Four mitred rails form the frame of a robot's solar panel. This part joins two of them at a corner, on the back. Distances count from the frame's outer corner along its two edges.

- The rails' backs are flush, 17 wide, and meet at 45 degrees.
- Each rail has one M3 thread through 4 mm of aluminium, at (30, 12) and (12, 30).
- Silicone round the glass also holds the rails once it has cured; until then this part keeps the corner closed.
- A panel bracket begins 44.7 from the corner on one of the rails.
- Outdoors, -10 to +60 °C, constant small vibration.
- 600 a year, the same part in every corner.

The two rail backs lie in one plane, so a flat plate is enough. I laser-cut it from 1.52 mm 5052-H32, which stands the weather uncoated.

The holes are 3.4, to clear M3. The plate runs from 3 to 38 along each edge, which leaves 8 mm beyond each screw and stays clear of the bracket. It starts 3 inside the frame's edge, so its corners do not stand out where hands hold the panel. The inner corner is cut off at 45 degrees between (38, 17) and (17, 38). Material there would lie over the glass and join nothing.

With this thickness a 5 mm screw enters the rail by 3.5 and stays inside its 4 mm back. The plate is symmetrical about the mitre and has no bend, so it fits all four corners either way up.

CAD program (CadQuery, mm):

```python
"""Corner plate."""

import cadquery as cq

CLEAR = {2: 2.4, 3: 3.4, 4: 4.5, 5: 5.5, 6: 6.6}  # ISO 273, medium
RAIL_BACK = 17
RAIL_SCREW, CORNER_SCREW, CORNER_T = 12, 30, 1.52

CORNER_SPOTS = [(CORNER_SCREW, RAIL_SCREW), (RAIL_SCREW, CORNER_SCREW)]

end, edge = CORNER_SCREW + 8, 3
thickness = CORNER_T

plate = (
    cq.Workplane("XY")
    .polyline([(edge, edge), (end, edge), (end, RAIL_BACK), (RAIL_BACK, end), (edge, end)])
    .close()
    .extrude(thickness)
    .edges("|Z")
    .fillet(2)
    .faces(">Z")
    .workplane(origin=(0, 0, 0))
    .pushPoints(CORNER_SPOTS)
    .hole(CLEAR[3])
)

result = plate
```
